- Shaft of a small outer-rotor motor, through which wires pass to the parts beyond the joint.
- Heights are from the motor's mounting face; nothing may stand out below it.
- Bearings: two with 4 mm bores, from 1.9 to 4.9 mm and from 7.5 to 10.5 mm. Their inner rings must slide along the shaft, so that a spring can preload them.
- Below 1.9 mm: spring washer and shim, together 0.9 mm high, which the shaft must hold up.
- Rotor cap: aluminium, 4 mm bore from 10.5 to 13.9 mm, to be gripped firmly. Above it a 4.8 mm recess, 1.1 mm deep.
- Wires: a 1.8 mm bundle in a thin sleeve, 2.4 mm outside.
- Landing: 0.58 N m of bending where the shaft enters the cap, and 12.3 N of pull out of the cap towards the mounting face.
- 3,000 a year, used outdoors.

Wires and bearings fix the wall: a 2.4 mm bore for the sleeve inside a 4 mm shaft leaves 0.8 mm. Bending is worst at the cap, where 584 N mm over 5.44 mm³ gives 107 MPa. Stainless steel 303 carries that, turns well and does not rust.

The outside is ground to two sizes. The journal is 3.994 mm and slides through both inner rings. From 10.5 mm up it grows to 4.014 mm, a press fit in the cap. The bearings go on from the thinner end and never meet the press seat.

The grip need not hold the pull alone. A head, 4.6 mm across and 0.5 mm thick, sits in the cap's recess and bears on its floor. At the other end a groove of 3.8 mm diameter and 0.5 mm width takes a standard circlip under the shim. The shaft ends flush with the mounting face, and both ends of the bore are chamfered, so the sleeve can be flared there.

The part in build123d (millimetres):

```python
"""Hollow shaft."""

from build123d import *

TUBE_TOP = 10.5
BEARING_BORE = 4
SHAFT_BORE, SHAFT_HEAD_D, SHAFT_HEAD_H, SHAFT_PRESS = 2.4, 4.6, 0.5, 0.014  # H6/p5, ground to reamed
SHAFT_Z = 0
SHAFT_SEAT_Z = 13.9
SHAFT_CHAMFER = 0.2
CLIP_Z = 0.6
CLIP_GROOVE_D = 3.8
CLIP_GROOVE_W = 0.5
JOURNAL_D = BEARING_BORE - 0.006  # g5: it slides through both inner rings


def turned(*profile):
    """A ring about z from (diameter, z) corners."""
    with BuildPart() as ring:
        with BuildSketch(Plane.XZ):
            with BuildLine():
                Polyline(*[(d / 2, z) for d, z in profile], close=True)
            make_face()
        revolve(axis=Axis.Z)
    return ring.part


c, d, seat, top = SHAFT_CHAMFER, JOURNAL_D, BEARING_BORE + SHAFT_PRESS, SHAFT_SEAT_Z + SHAFT_HEAD_H

result = turned((SHAFT_BORE + 2 * c, SHAFT_Z), (d - 2 * c, SHAFT_Z), (d, SHAFT_Z + c), (d, CLIP_Z), (CLIP_GROOVE_D, CLIP_Z),
              (CLIP_GROOVE_D, CLIP_Z + CLIP_GROOVE_W), (d, CLIP_Z + CLIP_GROOVE_W), (d, TUBE_TOP), (seat, TUBE_TOP + c),
              (seat, SHAFT_SEAT_Z), (SHAFT_HEAD_D, SHAFT_SEAT_Z), (SHAFT_HEAD_D, top), (SHAFT_BORE + 2 * c, top),
              (SHAFT_BORE, top - c), (SHAFT_BORE, SHAFT_Z + c))
```
